Job: grip the earth pin of a tap-off unit and connect it to the trunking's earth strip.

The strip is tinned copper, 12 × 1.2 mm, flat on the steel back wall. Take its front face as datum. Two 3 mm rivets, 24 mm apart along the strip, pass through clip, strip and wall. The pin is 4 mm in diameter, comes straight at the strip midway between the rivets, and may be 0.2 mm off. It should be gripped about 19 mm in front of the strip.

An insulator surrounds the clip. Its shaft is 10 mm wide and 13 mm high from 14.2 mm outward; behind that the room is 15 mm wide. Below the pin its 2 mm wall crosses the strip, 6.5 mm from the pin's axis, with a groove 14 mm wide that leaves 1.5 mm in front of the strip. Above and below the pin's path, ribs 2.1 mm thick stand on the centre line and can hold the grip open. Contact must stay firm over years of occasional plugging. Make 36,000 a year.

The pin needs a steady squeeze from both sides, so the clip is a lyre: two legs rising from a base 11.6 mm wide across its bends and closing to a neck 19.2 mm in front of the strip. Phosphor bronze, 1 mm thick and 10 mm wide, is springy and conducts; it is tinned to suit the strip.

The legs rest on the ribs with a 2 mm gap and are bent 1.5° further than that, so they press before a pin arrives. A 4 mm pin then meets an estimated 37 N a leg. At the root that is 37 × 18.7 / 1.67 = 415 MPa, which calls for hard strip. The ends flare by 22° to a mouth of about 4.7 mm, wide enough for a pin 0.2 mm off.

Two feet in line with the base take the rivets. Narrow necks with relief notches join them to it, so the leg bends don't tear into the feet. It is blanked in a compound die and formed on a multi-slide.

CAD program (CadQuery, mm):

```python
"""Earth clip, drawn with its legs resting on the ribs, not sprung free.

The strip's front face is at y = 25.2; the pin comes along the y axis toward +y, and z runs along the strip.
"""

from math import atan, cos, degrees, dist, radians, sin, tan
import cadquery as cq

DEPTH = 54
SMALL_R, ROOT_R = 1, 0.5  # at the corners of the legs' tips, and round the relief notches
CASING_T = 0.6
FACE_Y = DEPTH / 2
INSIDE_Y = FACE_Y - CASING_T
PE_T = 1.2
RIVET_HOLE = 3.1
EARTH_T, EARTH_W, EARTH_R, EARTH_BASE, EARTH_Y = 1, 10, 2, 13, 6  # earth clip
EARTH_FLARE, EARTH_FLARE_L = 22, 3.5
EARTH_GAP = 2
EARTH_FOOT_L, EARTH_FOOT_W, EARTH_NECK, EARTH_RELIEF, EARTH_RIVETS = 34, 10, 4.4, 1.5, 24


def slope(angle):
    return tan(radians(angle))


def crest(radius, before, after):
    """How far a rounded V stands back from its sharp corner."""
    return radius * (slope((before + after) / 2) * sin(radians(before)) - 1 + cos(radians(before)))


EARTH_ROOT = ((EARTH_BASE - EARTH_T) / 2, INSIDE_Y - PE_T - EARTH_T / 2)
EARTH_SLOPE = degrees(atan(((EARTH_BASE - EARTH_GAP) / 2 - EARTH_T) / (EARTH_ROOT[1] - EARTH_Y)))
EARTH_WAIST = (EARTH_GAP + EARTH_T) / 2 - crest(EARTH_R + EARTH_T / 2, EARTH_SLOPE, EARTH_FLARE)
EARTH_LEG = [(EARTH_WAIST + EARTH_FLARE_L * slope(EARTH_FLARE), EARTH_Y - EARTH_FLARE_L), (EARTH_WAIST, EARTH_Y), EARTH_ROOT]


def both_sides(points):
    """The right half of an outline, followed by its left half."""
    return [*points, *[(-x, y) for x, y in reversed(points)]]


def beside(points, distance):
    """The corners of a line that runs so far to the left of the path through the points."""
    normals = []
    for (x0, y0), (x1, y1) in zip(points, points[1:]):
        length = dist((x0, y0), (x1, y1))
        normals.append(((y0 - y1) / length, (x1 - x0) / length))
    shifted = []
    for (x, y), (ax, ay), (bx, by) in zip(points, [normals[0], *normals], [*normals, normals[-1]]):
        mitre = distance / (1 + ax * bx + ay * by)
        shifted.append((x + mitre * (ax + bx), y + mitre * (ay + by)))
    return shifted


def upright_at(points):
    """A filter for the edges that stand on these points."""
    return lambda edge: any(dist(edge.Center().toTuple()[:2], point) < 0.01 for point in points)


# Lyre that grips the tap-off's earth pin; its two feet are riveted through PE strip and casing
outer = beside(both_sides(EARTH_LEG), -EARTH_T / 2)
inner = beside(both_sides(EARTH_LEG), EARTH_T / 2)
lyre = (
    cq.Workplane("XY", origin=(0, 0, -EARTH_W / 2))
    .polyline([*outer, *reversed(inner)])
    .close()
    .extrude(EARTH_W)
)
lyre = lyre.edges("|Z").filter(upright_at([outer[1], inner[2], inner[3], outer[4]])).fillet(EARTH_R)
lyre = lyre.edges("|Z").filter(upright_at([inner[1], outer[2], outer[3], inner[4]])).fillet(EARTH_R + EARTH_T)
lyre = (
    lyre.edges()
    .filter(lambda e: e.Center().y < EARTH_Y - EARTH_R and abs(e.Length() - EARTH_T) < 0.01)
    .fillet(SMALL_R)
)

feet = (
    cq.Workplane("XZ", origin=(0, INSIDE_Y - PE_T, 0))
    .rect(EARTH_FOOT_W, EARTH_FOOT_L)
    .extrude(EARTH_T)
    .edges("|Y")
    .fillet(EARTH_R)
)
# bend reliefs
feet = (
    feet.rarray(EARTH_NECK + EARTH_FOOT_W, 1, 2, 1)
    .rect(EARTH_FOOT_W, EARTH_W + 2 * EARTH_RELIEF)
    .cutThruAll()
)
feet = feet.rarray(1, EARTH_RIVETS, 1, 2).circle(RIVET_HOLE / 2).cutThruAll()

clip = lyre.union(feet)
clip = (
    clip.edges("|Y")
    .filter(lambda e: abs(e.Center().z) < EARTH_W / 2 + EARTH_RELIEF + 0.01)
    .fillet(ROOT_R)
)

result = clip
```
